- Balances the fixture and its payload about a horizontal roll axis. It should supply about 64 N m when the arm is level.
- Datum: the roll axis. The weight's centre lies 277 mm from it.
- It sits on two bars, 34 wide, 170 mm apart, and is held by four M12 studs on 170 × 80 mm. The studs stand 173 mm out of the bars.
- Free stud length must remain for nuts and a few thin balance plates.
- It turns with the fixture at 400°/s, also upside down, and must stay within a radius of 440 mm.
- It comes off by hand when a lighter unit is tested.
- Dry room; 12 a year.

64 N m at 277 mm call for 64 / (9.81 × 0.277) = 23.5 kg. Mild steel plate is the cheapest way to buy that mass, and 290 × 150 × 70 mm gives it. In aluminium the same outline would be about 200 mm thick, longer than the studs. At 70 mm, a good 100 mm of stud stays free for nuts and balance plates.

The outer corners turn on a radius of √(145² + 352²) = 381 mm, well inside the limit. Four 13.5 mm holes slide over the M12 studs.

At 23.5 kg it is awkward to hold by its edges in front of a fixture. Four M10 threads in the front face take lifting handles, and trim plates too. With the weight above the roll axis its centre is 1.65 m above the floor, too high for one person to lift 23.5 kg, so two people take it off or put it on. All three axes must be pinned first. Without the weight the loaded fixture is 64 N m out of balance when the arm is level, and would swing until the payload hangs below the roll axis. If the payload comes off first, it is the weight that would swing down, and only the roll pin holds it. The cut edges are broken by 0.4 mm for the hands. Accuracy doesn't matter to a weight, so it is flame cut from plate, chamfered on both faces and drilled in a jig.

CAD program (CadQuery, mm):

```python
"""Counterweight. The origin is the middle of its back face, which lies on the bars, 277 mm from the roll axis; y points away from that axis, z to the front."""

import cadquery as cq

PITCH = {10: 1.5}
CLEARANCE = {12: 13.5}
BREAK = 0.4  # off a cut edge that a hand meets


def corners(x, y):
    return [(x, y), (-x, y), (-x, -y), (x, -y)]


def tapped(body, points, m, depth):
    """Blind threads from the top face; a blind thread has three pitches of tap drill under it."""
    pitch = PITCH[m]
    return (
        body.faces(">Z")
        .workplane(origin=(0, 0, 0))
        .pushPoints(points)
        .cboreHole(m - pitch, m, depth, depth + 3 * pitch)
    )


WEIGHT_W = 290
WEIGHT_H = 150
WEIGHT_T = 70
STUD_X = 85
STUD_Y = 40
STUD_AT = corners(STUD_X, STUD_Y)

part = (
    cq.Workplane("XY")
    .box(WEIGHT_W, WEIGHT_H, WEIGHT_T, centered=(True, True, False))
    .edges("|Z")
    .fillet(8)
    .faces("|Z")
    .edges()
    .chamfer(BREAK)
    .faces(">Z")
    .workplane(origin=(0, 0, 0))
    .pushPoints(STUD_AT)
    .hole(CLEARANCE[12])
)
part = tapped(part, corners(106, STUD_Y), 10, 18)  # for lifting handles and trim plates

result = part
```
